This part is a complete single-use laboratory sample tube, with its press-in cap attached. It is filled by pipette, shut by thumb, spun, frozen and reopened.

- Holds 1.8 mL below the shut cap; admits pipette tips 8 mm across; solids gather at the bottom.
- Hangs in open-bottomed holes 11.0 to 11.6 mm across. Measured down from the hole's edge, nothing limits its depth. Neighbouring tubes stand 13.5 mm away at the sides.
- At most 50 mm tall shut, and 1.5 g empty.
- Full-speed rotor pockets are cut to its outside and lean at 45°. The sample alone loads it with 440 N at 25,000 × g.
- Cap rests open, folds back 150° from shut, closes under 50 N and opens at 10 to 30 N.
- Survives 121 °C steam with the cap open, -80 °C storage, ethanol and dilute bleach.
- 20 million a year, with no assembly.

Vessel, hinge and seal must come out of one tool ready to use, so the tube is a single injection moulding in medical polypropylene, which hinges well and stands 121 °C.

The barrel is 10.8 mm across to enter an 11.0 mm hole, and the 13.3 mm rim rests on the edge while clearing its neighbours. A wall of 0.8 mm keeps the mass at 1.2 g; at full speed the pocket supports it. The cone ends in a round floor, 1.2 mm thick, where solids collect.

The hollow plug carries a 9.3 mm lip near its free end, where it flexes most. It snaps past a 9.04 mm bead and seals in a 9.2 mm band. A rounded mouth guides the tilted plug in.

The hinge web is 0.35 mm thick and moulded in a quarter bend, so the cap rests open and shutting bends it only a quarter turn more. The tab overhangs the rim by 3.35 mm for the thumb.

The model, in build123d:

```python
"""Tube, with its cap open. Z runs up from the outside of the tip; the edge of the hole that it hangs in is at z = 42.5."""

from math import radians, tan
from build123d import *

LENGTH = 44.0
BARREL_D, DRAFT = 10.8, 0.5
CONE_L = 18.0
TIP_D, TIP_L, TIP_R = 4.8, 1.8, 1.0
POINT_D = 1.4
RIM_D, RIM_T = 13.3, 1.5
EDGE_R = 0.5
SEAT_R = 0.2  # both corners under the rim, which leaves it a wide flat seat on the edge of the hole
WALL, FLOOR_T = 0.8, 1.2  # 1.8 mL stands 5 below the rim, clear of the seated plug
WELL_R, WELL_ARC = 1.7, 80  # the round floor where the pellet collects
PLUG_D, PLUG_L = 8.9, 4.6
PLUG_WALL, PLUG_ROOT_R = 0.6, 0.2
LIP_D, LIP_DEPTH, LIP_RAMP = 9.3, 4.3, 0.4
NOSE_LAND = 0.4  # between the rounded lead-in and the flared bore
LEAD_IN, LEAD_IN_L = 0.6, 1.2  # wide and long enough to catch the tilted plug and steer it to the middle
SNAP_SQUEEZE, SEAL_SQUEEZE = 0.26, 0.1  # on the diameter, over the bead and in the band
BEAD_DEPTH, BEAD_FLANK = 3.9, 0.4  # the seated lip bears on the flank, which draws the plate onto the rim
BAND_DEPTH, BAND_STEP = 6.5, 0.2
HEEL_REACH, TAB_REACH, TAB_RELIEF_R = 7.0, 10.0, 12.0
LUG_REACH, LUG_T, LUG_H = 7.7, 0.8, 0.7  # drops behind the rim as the cap shuts
ARM_W, ARM_T, ARM_BLEND = 3.0, 0.6, 1.0
HINGE_W, HINGE_R = 4.5, 3.0
HINGE_T = 0.35
ROOT_T = 0.8  # the block where the strap meets the plate: as wide as the hinge, flush with the plate's underside
FOLD_X, FOLD_DROP = 11.5, 0.7  # the line that the cap swings about, from the tube's axis and below the rim
TAPER = tan(radians(DRAFT))
BEAD_D, BAND_D = LIP_D - SNAP_SQUEEZE, LIP_D - SEAL_SQUEEZE
NECK_Z, BEAD_Z, BAND_Z, FOLD_Z = LENGTH - RIM_T, LENGTH - BEAD_DEPTH, LENGTH - BAND_DEPTH, LENGTH - FOLD_DROP
SHOULDER_D = BARREL_D - 2 * TAPER * (NECK_Z - CONE_L)
CAP_X, CAP_Z = FOLD_X + FOLD_DROP, FOLD_Z + FOLD_X
BACK_X = CAP_X + ROOT_T
BEND_X, BEND_Z = BACK_X - HINGE_R, NECK_Z + HINGE_R
LUG_Z = CAP_Z - LUG_REACH

underside = Plane(origin=(CAP_X, 0, CAP_Z), x_dir=(0, 0, 1), z_dir=(-1, 0, 0))
cap_section = Plane(origin=underside.origin, x_dir=(0, 0, 1), z_dir=(0, -1, 0))
plug_axis = Axis(underside.origin, underside.z_dir)
rim_end = Plane(origin=(BEND_X, 0, NECK_Z), x_dir=(0, -1, 0), z_dir=(-1, 0, 0))
cap_end = Plane(origin=(BACK_X, 0, BEND_Z), x_dir=(0, 1, 0), z_dir=(0, 0, 1))
root_end = cap_end.offset(LUG_Z - BEND_Z)
on_back = (Align.CENTER, Align.MIN)

with BuildPart() as tube:
    # Oval cap plate with rounded edges, relieved under the tab for a thumb nail
    with BuildSketch(underside):
        with Locations(((TAB_REACH - HEEL_REACH) / 2, 0)):
            SlotOverall(HEEL_REACH + TAB_REACH, RIM_D)
    extrude(amount=-RIM_T)
    with BuildSketch(cap_section):
        with BuildLine():
            relief = CenterArc((RIM_D / 2, -TAB_RELIEF_R), TAB_RELIEF_R, start_angle=90, arc_size=-30)
            Polyline(relief @ 1, relief @ 1 + (0, 2 * RIM_T), relief @ 0)
        make_face()
    extrude(amount=RIM_D, both=True, mode=Mode.SUBTRACT)
    sides = tube.faces().filter_by(lambda face: abs(face.normal_at().X) < 0.1)
    fillet(sides.edges() - tube.edges().filter_by(Axis.X), EDGE_R)

    # Plug: a filleted neck that clears the bead, and the rounded sealing lip
    neck, flare = PLUG_D / 2, LIP_DEPTH - LIP_RAMP
    with BuildSketch(cap_section):
        with BuildLine():
            root = TangentArc((neck, PLUG_ROOT_R), (neck + PLUG_ROOT_R, 0), tangent=(0, -1))
            back = TangentArc((LIP_D / 2, LIP_DEPTH), (neck, flare), tangent=(0, -1))
            nose = TangentArc(back @ 0, (neck, PLUG_L), tangent=(0, 1))
            Line(back @ 1, root @ 0)
            Polyline(root @ 1, (0, 0), (0, PLUG_L), nose @ 1)
        make_face()
    revolve(axis=plug_axis)

    # Its bore flares with the lip, and cores the plate down to the tube's wall
    bore, floor = neck - PLUG_WALL, WALL - RIM_T
    with BuildSketch(cap_section) as hollow:
        Polygon((0, floor), (bore - TAPER * (flare - floor), floor), (bore, flare), (neck - NOSE_LAND, PLUG_L),
                (0, PLUG_L), align=None)
        fillet(hollow.vertices().sort_by_distance((bore, floor))[0], EDGE_R)
    revolve(axis=plug_axis, mode=Mode.SUBTRACT)

    # Tip, cone, barrel and rim
    with BuildSketch(Plane.XZ) as outside:
        Polygon((0, 0), (POINT_D / 2, 0), (TIP_D / 2, TIP_L), (SHOULDER_D / 2, CONE_L), (BARREL_D / 2, NECK_Z),
                (RIM_D / 2, NECK_Z), (RIM_D / 2, LENGTH), (0, LENGTH), align=None)
        fillet(outside.vertices().group_by(Axis.Y)[-2], SEAT_R)
        fillet(outside.vertices().sort_by_distance((RIM_D / 2, LENGTH))[0], EDGE_R)
        fillet(outside.vertices().filter_by_position(Axis.X, POINT_D / 2, TIP_D / 2), TIP_R)
    revolve(axis=Axis.Z)

    # Well, bore, sealing band, snap bead and lead-in
    shoulder = SHOULDER_D / 2 - WALL
    with BuildSketch(Plane.XZ):
        with BuildLine():
            well = CenterArc((0, FLOOR_T + WELL_R), WELL_R, start_angle=-90, arc_size=WELL_ARC)
            flank = TangentArc((BEAD_D / 2, BEAD_Z), (BAND_D / 2, BEAD_Z - BEAD_FLANK), tangent=(0, -1))
            throat = TangentArc(flank @ 0, (LIP_D / 2, LENGTH - LEAD_IN_L), tangent=(0, 1))
            lead_in = TangentArc(throat @ 1, (LIP_D / 2 + LEAD_IN, LENGTH), tangent=throat % 1)
            Polyline(well @ 1, (shoulder, CONE_L), (shoulder + TAPER * (BAND_Z - CONE_L), BAND_Z - BAND_STEP),
                     (BAND_D / 2, BAND_Z), flank @ 1)
            Polyline(lead_in @ 1, (0, LENGTH), well @ 0)
        make_face()
    revolve(axis=Axis.Z, mode=Mode.SUBTRACT)

    # Living hinge, blended at each end into the section of the arms
    with BuildSketch(rim_end):
        Rectangle(HINGE_W, HINGE_T, align=on_back)
    revolve(axis=Axis((BEND_X, 0, BEND_Z), (0, -1, 0)), revolution_arc=90)
    for end in (rim_end, cap_end):
        with BuildSketch(end):
            Rectangle(HINGE_W, HINGE_T, align=on_back)
        with BuildSketch(end.offset(ARM_BLEND)):
            Rectangle(ARM_W, ARM_T, align=on_back)
        loft()

    # Arms to the rim and to the root, the root into the plate, and the lug across it
    for end, reach in ((rim_end, BEND_X - BARREL_D / 2), (cap_end, LUG_Z - BEND_Z)):
        with BuildSketch(end.offset(ARM_BLEND)):
            Rectangle(ARM_W, ARM_T, align=on_back)
        extrude(amount=reach - ARM_BLEND)
    with BuildSketch(root_end):
        Rectangle(HINGE_W, ROOT_T, align=on_back)
    extrude(amount=LUG_REACH - HEEL_REACH + RIM_T)
    with BuildSketch(root_end):
        Rectangle(HINGE_W, ROOT_T + LUG_H, align=on_back)
    extrude(amount=LUG_T)

result = tube.part
```
